We need a fixed guard for the cables that rise through the turning waist of a grinding robot. Heights are from the underside of the base's deck.

- The deck is 17 mm thick and has a 68 mm bore. The guard goes in from below, before the drive is fitted.
- Grease lies on top of the deck and must not reach the cables.
- From 25 to 154 mm, drive parts with a 72 mm bore surround the guard. Those above 54 mm turn round it at up to 882 r/min.
- A 65 × 85 × 8 lip seal sits from 156 to 164 mm and turns with the robot, ±170° at 148°/s. It needs a 65 mm track.
- An iron floor with a 58 mm opening turns directly above 164 mm.
- Eight cables fill a 55 mm circle and twist as the waist turns.

Quantity: 300 a year.

The guard has to hold still, keep grease out and give the seal a round track. One turned piece does all three. I start from S235 steel tube that already has the 57 mm bore, which leaves 1 mm round the cable bundle, and blacken it afterwards.

The 65 mm outside runs up to 159.5 mm, past the seal's lip. The tube ends at 163 mm, 1 mm below the turning floor. It also clears the 72 mm drive bore by 3.5 mm all round, with a 4 mm wall.

In the deck the diameter grows to 68.08 mm over 17 mm. The 0.08 mm interference holds the tube and closes the joint to grease. A flange 74 mm across and 5 mm thick stops against the deck's underside, so the press sets the height without a gauge.

All corners but the top outside one have 1 mm chamfers. They lead the tube into its bore and take the sharp edge off both ends where cables rub.

The top outside corner is a taper from 61 to 65 mm over the last 3.5 mm, about 30° to the axis, because the seal's lip comes down over it. A 65 mm lip seal needs a lead-in that starts at 61 mm or less, or the lip can catch and fold. A 1 mm chamfer would start at 63 mm, 2 mm too wide. The lip runs near 158 mm, so it still has the full 65 mm track, which ends at 159.5 mm.

CAD program (OpenSCAD, mm):

```openscad
// Waist tube.

$fn = 96;

PRESS = 0.08;
DECK_Z = 188;  // underside of the reducer's deck
SUMP_DEPTH = 8;
WAIST_TUBE_D = 65;
WAIST_TUBE_SEAT = 68;
WAIST_TUBE_BORE = 57;
WAIST_TUBE_TOP = 351;
TUBE_LEAD_D = 61;  // taper at the tube's top that spreads the seal's lip: diameter at the end, and length
TUBE_LEAD_L = 3.5;
TABLE_Z = 280;
WAIST_RV_FACE = 67;  // the reducer's output face above its seat

WAIST_FACE_Z = TABLE_Z - WAIST_RV_FACE;
DECK_T = WAIST_FACE_Z - SUMP_DEPTH - DECK_Z;

flange_d = 74;
flange_t = 5;
edge = 1;  // chamfer

r = WAIST_TUBE_D / 2;
top = WAIST_TUBE_TOP - DECK_Z;
flange_r = flange_d / 2;
seat_r = (WAIST_TUBE_SEAT + PRESS) / 2;
bore_r = WAIST_TUBE_BORE / 2;

rotate_extrude()
    polygon([
        // flange
        [flange_r - edge, -flange_t],
        [flange_r, -flange_t + edge],
        [flange_r, -edge],
        [flange_r - edge, 0],
        // seat in the deck
        [seat_r, 0],
        [seat_r, DECK_T - edge],
        [seat_r - edge, DECK_T],
        // tube, with a lead-in for the seal
        [r, DECK_T],
        [r, top - TUBE_LEAD_L],
        [TUBE_LEAD_D / 2, top],
        // bore
        [bore_r + edge, top],
        [bore_r, top - edge],
        [bore_r, -flange_t + edge],
        [bore_r + edge, -flange_t]
    ]);
```
